Inside a hand vent valve, this piece carries a 5 × 2.5 mm FKM O-ring down onto a conical seat and lifts it off again, 3 mm at full opening. It hangs from a screw cap's flat ceiling, the datum, which has an 8.00 mm socket 6.5 mm deep going up; below the datum the fixed body has a 12 mm bore to 18.1 mm, a 45° seat narrowing to 7.2 mm across at 20.5 mm, and a 7.2 mm throat to 22.5 mm, none of which it may touch. Air enters the bore through a 3.2 mm side hole between 11.8 and 15.0 mm and must not be throttled further when open, nor reach the cap's stop above; the shut ring needs 24% squeeze and pushes back with about 100 N and 0.2 N m, one side sees vacuum, and 3,000 pieces are made a year.

Round but for one flat, it is turned from 304 bar, which can face the vacuum bare.

The ring sits in a 5.2 mm groove, stretched 4%, against a 45° cone that lies 1.9 mm from the seat when shut: 24% squeeze. A 6.6 mm lip with a square back stands 0.7 mm above the groove to lift the ring. It clears the throat by 0.3 mm a side, and the tapered nose ahead of it lets the ring stretch on.

Stem (8.5 mm) and raised ring leave 56 and 31 mm² open, against the side hole's 8 mm². From 11 mm below the ceiling upwards, an 11.5 mm head fills the bore to within 0.25 mm a side and screens the stop. Its underside also takes the press tool.

The spigot is 8.02 mm across for a press fit, with a 7.96 mm pilot to start it straight. A milled flat 0.3 mm deep runs past the shoulder and lets the trapped air out.

CAD program (CadQuery, mm):

```python
"""Plunger. Carries the O-ring between its lip and its cone, clear of the body; z = 0 is the tip of its nose."""

from math import sqrt
import cadquery as cq

FINE_EDGE = 0.2  # small edge breaks and inside corners
BODY_H = 32  # the cap's ceiling above the body's lower face, valve shut
GLAND_GAP = 1.9  # between the seat and the plunger's cone, both at 45 degrees: 24% squeeze
THROAT_D = 7.2
SEAT_Z = 11.5  # lower end of the conical seat, above the body's lower face
SOCKET_D = 8
NOSE_Z = 10  # the tip above the body's lower face, valve shut
NOSE_D, NOSE_LEAD = 5.7, 0.8  # lead-in for the ring
LIP_D, LIP_H = 6.6, 1.3  # square-backed lip that keeps the ring on the nose
GROOVE_D = 5.2  # stretches the ring by 4%
CONE_H = SEAT_Z - NOSE_Z + GLAND_GAP * sqrt(2) - (THROAT_D - GROOVE_D) / 2  # foot of the cone behind the ring
STEM_D, STEM_H = 8.5, 11  # the air passes round the stem
CONE_TOP_H = CONE_H + (STEM_D - GROOVE_D) / 2
HEAD_D = 11.5  # screens the stop from the air stream; the press bears on its underside
PLUNGER_L = BODY_H - NOSE_Z  # to the shoulder on the cap's ceiling
SPIGOT_D, SPIGOT_L = SOCKET_D + 0.02, 6.2  # press fit H7/s6
SPIGOT_PILOT_D, SPIGOT_PILOT_L = SOCKET_D - 0.04, 1  # starts the spigot in its socket
FLAT_DEPTH, FLAT_PAST = 0.3, 0.5  # flat that vents the socket, and runs on past the shoulder


def half_section(*corners):
    """Points of a half section, closed along the axis, from (diameter, z) corners."""
    return [(0, corners[0][1]), *((d / 2, z) for d, z in corners), (0, corners[-1][1])]


def rims(piece, *corners):
    """The circular edges at (diameter, z) corners."""
    return piece.edges("%CIRCLE").filter(
        lambda e: any(abs(e.radius() - d / 2) + abs(e.Center().z - z) < 1e-4 for d, z in corners))


top = PLUNGER_L + SPIGOT_L
pilot = top - SPIGOT_PILOT_L

# nose, groove, cone, stem, head and spigot
plunger = (
    cq.Workplane("XZ")
    .polyline(half_section(
        (NOSE_D, 0), (LIP_D, NOSE_LEAD), (LIP_D, LIP_H), (GROOVE_D, LIP_H), (GROOVE_D, CONE_H),
        (STEM_D, CONE_TOP_H), (STEM_D, STEM_H), (HEAD_D, STEM_H), (HEAD_D, PLUNGER_L),
        (SPIGOT_D, PLUNGER_L), (SPIGOT_D, pilot - FINE_EDGE),
        (SPIGOT_PILOT_D, pilot), (SPIGOT_PILOT_D, top)))
    .close()
    .revolve(360, (0, 0), (0, 1))
)
plunger = rims(
    plunger, (LIP_D, LIP_H), (STEM_D, CONE_TOP_H), (STEM_D, STEM_H), (SPIGOT_D, PLUNGER_L)
).fillet(FINE_EDGE)
plunger = rims(plunger, (HEAD_D, STEM_H), (HEAD_D, PLUNGER_L), (SPIGOT_PILOT_D, top)).chamfer(FINE_EDGE)

# vent flat
vent = (
    cq.Workplane("XY", origin=(0, SOCKET_D / 2 - FLAT_DEPTH, PLUNGER_L - FLAT_PAST))
    .box(HEAD_D, HEAD_D, SPIGOT_L + FLAT_PAST, centered=(True, False, False))
)

result = plunger.cut(vent)
```
